A take-out robot carries its control cabinet on the end of its beam, and two of these brackets, one each side of the beam's vertical centre plane, hold it there. Measured from that plane and the beam's mid-height, the beam's end plate has M8 threads 26 mm out and 25 mm above and below; the cabinet's rear wall, parallel to the plate and 123 mm from it, has 9 mm holes 78 mm out and 40 mm above and below. The cabinet weighs about 33 kg with its centre 265 mm from the end plate, so each bracket takes 160 N and 43 N m. It works indoors in a moulding shop; 400 are needed a year.

The bracket has to bridge 123 mm between two parallel faces whose screw rows are 52 mm apart sideways. A single Z-shaped strip does that: one flange on the end plate, a web running out between the two rows, and one flange on the cabinet. I laser-cut it from 5 mm S235, fold it twice on the brake and powder coat it. No weld is needed.

The strip is 110 mm high. The upright web is lightly loaded, at 43,000 / (5 x 110² / 6) = 4 MPa. The flange at the end plate is the weak place. The couple over the 50 mm screw pitch pulls 860 N, 24 mm from the web, on half the height: 860 x 24 / (55 x 5² / 6) = 90 MPa against a yield of 235 MPa.

All four holes are 9 mm for M8. The outline is symmetrical about mid-height, so the same piece turned over serves the other side.

The model, in CadQuery:

```python
"""Cabinet bracket."""

import cadquery as cq

HEAVY = 5
CLEARANCE = {3: 3.4, 4: 4.5, 5: 5.5, 6: 6.6, 8: 9, 10: 11, 12: 13.5}
BEAM_X = (-100, 2000)
BEAM_H = 110
PLATE_T = 15
CABINET_X = -238
CABINET_BRACKET_Y, CABINET_HOLES = (12, 55, 95), (156, 80)

END_FACE_X = BEAM_X[0] - PLATE_T


def folded(corners, t, depth):
    """Z-shaped sheet bent at right angles, left of the line through the corners; inner radii are one thickness."""
    (x0, y0), (_, y1), (x1, _), (_, y2) = corners
    far = [(x0 - t, y0), (x0 - t, y1 - t), (x1 - t, y1 - t), (x1 - t, y2)]
    sheet = (
        cq.Workplane("XY")
        .workplane(offset=-depth / 2)
        .polyline(corners + far[::-1])
        .close()
        .extrude(depth)
    )
    bends = [(far[1], t), (corners[1], 2 * t), (corners[2], t), (far[2], 2 * t)]
    for (x, y), radius in bends:
        sheet = sheet.edges("|Z").edges(cq.selectors.NearestToPointSelector((x, y, 0))).fillet(radius)
    return sheet


def bore(x, points, d):
    """Holes through the flange whose right face is at x, at points (y, z)."""
    return cq.Workplane("YZ", origin=(x, 0, 0)).pushPoints(points).circle(d / 2).extrude(-HEAVY)


(inner, web, outer), reach = CABINET_BRACKET_Y, CABINET_X + HEAVY - END_FACE_X
y, z = CABINET_HOLES[0] / 2, CABINET_HOLES[1] / 2

result = (
    folded([(0, inner), (0, web), (reach, web), (reach, outer)], HEAVY, BEAM_H)
    .cut(bore(0, [(26, -25), (26, 25)], CLEARANCE[8]))
    .cut(bore(reach, [(y, -z), (y, z)], CLEARANCE[8]))
)
```
